Under the rear of a robot's sliding beam, one bar must both anchor a drive belt and carry two rubber buffers with M6 studs that stop the beam against its carriage. Datum is the beam's underside, its middle plane and the bar's front face: M6 threads in the beam's 8 mm floor lie at x = ±16 and ±38, 10 and 34 mm back; two rails 20 mm wide and 17.5 mm high end at the front face at x = ±50; the beam's foot reaches x = ±78. Between the rails a land stands 2.5 mm below the underside, and a slot 44.1 mm long is cut through it for the bar. The belt's end block fills x = -103 to -78, z = -26 to +24 and the first 24 mm back, and is held by two M6 screws at x = -96.5, z = +8 and -10, against a forward pull of up to 4 kN; the buffers sit at x = ±86, z = -42 and stop 105 kg at 250 mm/s. Indoors; 120 a year.

Belt and buffers both load the bar lengthwise and off centre, so I make one stiff piece of 6061-T6, 44 mm deep, milled from two sides, with its screw holes drilled in a jig.

A 17 mm web lies flat under the beam on eight M6 screws. Its front face bears on the rails' ends, so the belt pulls the bar against steel and doesn't rely on the screws alone. Outside the web the section drops to z = -54 to hold the buffers' M6 threads, and rises beside the beam to z = +17, with 4.5 mm of air to its foot.

A notch 24 mm deep takes the belt's end block with 1 mm beside it and leaves an ear 20 mm thick for the two screws. The notch's inner corner has a radius of 2.5 mm, which leaves 0.4 mm of air to the block's square edge; a radius of 4 mm would foul it by 0.24 mm. At the notch's edge the ear bends with 4,000 N x 19.5 mm over a section 27 x 20 mm, or 43 MPa if that edge held it alone; its lower edge, on the bar's full depth, helps, and 6061-T6 yields at about 240 MPa. The right side has the same outline without the notch.

CAD program (CadQuery, mm):

```python
"""Buffer bar."""

import cadquery as cq

SIDES = (-1, 1)
PITCH = {3: 0.5, 4: 0.7, 5: 0.8, 6: 1, 8: 1.25, 10: 1.5, 12: 1.75, 14: 2, 16: 2}  # ISO 261, coarse
CLEAR = {3: 3.4, 4: 4.5, 5: 5.5, 6: 6.6, 8: 9, 16: 17.5}  # ISO 273, medium
GUIDES = {25: (23, 22, 36, 48, 84, 58, 5.5, 35, 35, 6, 8, 7, 11, 9),
          20: (20, 17.5, 30, 44, 77.5, 50.5, 4.6, 36, 32, 5, 6, 6, 9.5, 8.5),
          15: (15, 15, 28, 34, 79, 57, 4.3, 34, 26, 4, 5, 4.5, 7.5, 5.3)}
SEAT_T = 9.3
CAR_T = 30
CAR_TOP = SEAT_T + GUIDES[25][2] + CAR_T
X_BUFFER_X = 86
X_BUFFER_Z = -12
BELT_BODY = 2.2
BELT_LINE = 0.686
OMEGAS = {"X": (22, 30, 80, 34, 34, 12, 12), "Y": (32, 50, 100, 50, 60, 13, 12)}  # belt drives: pulley teeth, belt width, idler diameter, its distance from the pulley, its width, its pin's collar and depth in the base
X_DRIVE_AT = (-172, 140)
X_BELT_X = X_DRIVE_AT[0] + OMEGAS["X"][3] + OMEGAS["X"][2] / 2
X_BELT_Z = OMEGAS["X"][5] + OMEGAS["X"][4] / 2
ANCHOR_SCREWS = {"X": 9, "Y": 16}
CROSS_Z = CAR_TOP + GUIDES[20][2]
CROSS_FOOT = 78
BAR_T, BAR_END, BAR_WEB, BAR_EAR, BAR_NOTCH = 44, 104, 17, 20, (-77, -27)
BAR_HOLES = [(x, y) for x in (-38, -16, 16, 38) for y in (10, BAR_T - 10)]  # the bar lies in a slot across the beam's land


def symmetric(half):
    return half + [(-p[0], *p[1:]) for p in reversed(half) if p[0]]


def x_pull_holes():
    """The two screws along the X belt, as x and z on the cross beam."""
    return [(X_BELT_X + BELT_BODY - BELT_LINE, CAR_TOP + X_BELT_Z - CROSS_Z + s * ANCHOR_SCREWS["X"]) for s in SIDES]


x, z = X_BUFFER_X, CAR_TOP + X_BUFFER_Z - CROSS_Z

# corners (x, z, radius)
corners = symmetric([
    (48, -BAR_WEB, 10),
    (x - 10, z - 12, 8),
    (x + 12, z - 12, 10),
    (BAR_END, z + 20, 10),
    (BAR_END, BAR_WEB, 4),
    (CROSS_FOOT + 4.5, BAR_WEB, 2),
    (CROSS_FOOT + 4.5, 0, 4.5),
])
bar = cq.Workplane("XZ").polyline([c[:2] for c in corners]).close().extrude(-BAR_T)
for cx, cz, radius in corners:
    bar = bar.edges(cq.selectors.NearestToPointSelector((cx, BAR_T / 2, cz))).fillet(radius)

# takes the belt anchor's nose; the radius clears its square edge
notch = (
    cq.Workplane("XY", origin=(-2 * BAR_END, 0, BAR_NOTCH[1]))
    .box(BAR_NOTCH[0] + 2 * BAR_END, BAR_T - BAR_EAR, 2 * BAR_WEB - BAR_NOTCH[1], centered=False)
    .edges("|Y")
    .fillet(2.5)
)
bar = bar.cut(notch)

# screw holes
bar = bar.copyWorkplane(cq.Workplane("XY")).pushPoints(BAR_HOLES).hole(CLEAR[6], BAR_WEB)
bar = bar.copyWorkplane(cq.Workplane("XZ")).pushPoints(x_pull_holes()).hole(CLEAR[6], BAR_T)

# blind M6 threads; the core hole runs four pitches deeper
bar = (
    bar.copyWorkplane(cq.Workplane("XZ"))
    .pushPoints([(s * x, z) for s in SIDES])
    .cboreHole(6 - PITCH[6], 6, 12, 12 + 4 * PITCH[6])
)

result = bar
```
